A small two-wheeled robot runs on a wooden maze floor. Its flat metal chassis needs a glide under the nose for when the nose dips.
- It is glued to the chassis underside, which is 1.8 mm above the floor when the robot is level.
- Its centre is 53 mm ahead of the axle. The chassis edge leaves room for a circle 18 mm across.
- With the robot level, a floor joint standing 1 mm proud must not lift the nose.
- The robot also spins on the spot, so joints can reach the glide from any side while it is down.
- A hand leaning on the nose puts 25 N on it.
- Quantity: 500 a year.

The thickness follows from the clearance: 1.8 less the 1.0 joint leaves 0.8 mm. A glide that used all of it would leave nothing for the glue: a film of 0.05 mm would put the flat 0.95 above the floor, and a 1 mm joint would then lift the nose. So the glide is 0.7 mm thick, which leaves 0.1 for the glue and the turning: 0.05 for the film, and 0.05 that the turned thickness may run over.

Because joints come from every direction, the shape is a round cone, not a runner. It is 16 mm across, inside the 18 allowed, with a 6 mm flat in the middle. Between them the ramp rises 0.5 over 5 mm, about 6 degrees, so a low joint lifts the nose gently. The last 0.2 mm is a straight edge, which avoids a feather edge at the glue face. A joint higher than the ramp can still stop the nose if it arrives while the glide is down.

Spread over the whole flat, 25 N would be 25/28 = 0.9 MPa. But with the nose down the robot leans about 1 degree (1.05 over 56 mm), so the glide bears on the front edge of the flat. If only a tenth of the flat touches, it carries 25/2.8 = 9 MPa, still little for a solid plastic that yields near 80. PET slides well on a wooden floor and is hard enough to keep its shape. It is turned from bar, which suits a round part and needs no tooling for 500 pieces.

CAD program (CadQuery, mm):

```python
"""Nose skid, way up as fitted: z = 0 is the flat that meets the floor, the top is the glue face, and the z axis runs through the glide's centre."""

import cadquery as cq

SKID_D, SKID_FLAT_D, SKID_LAND = 16, 6, 0.2
NOSE_SKID_T = 0.7  # with 0.1 for glue and turning, it clears a 1 mm joint
thickness = NOSE_SKID_T

skid = (
    cq.Workplane("XZ")
    .polyline([
        (0, 0),
        (SKID_FLAT_D / 2, 0),
        (SKID_D / 2, thickness - SKID_LAND),
        (SKID_D / 2, thickness),
        (0, thickness),
    ])
    .close()
    .revolve(360, (0, 0, 0), (0, 1, 0))
)

result = skid
```
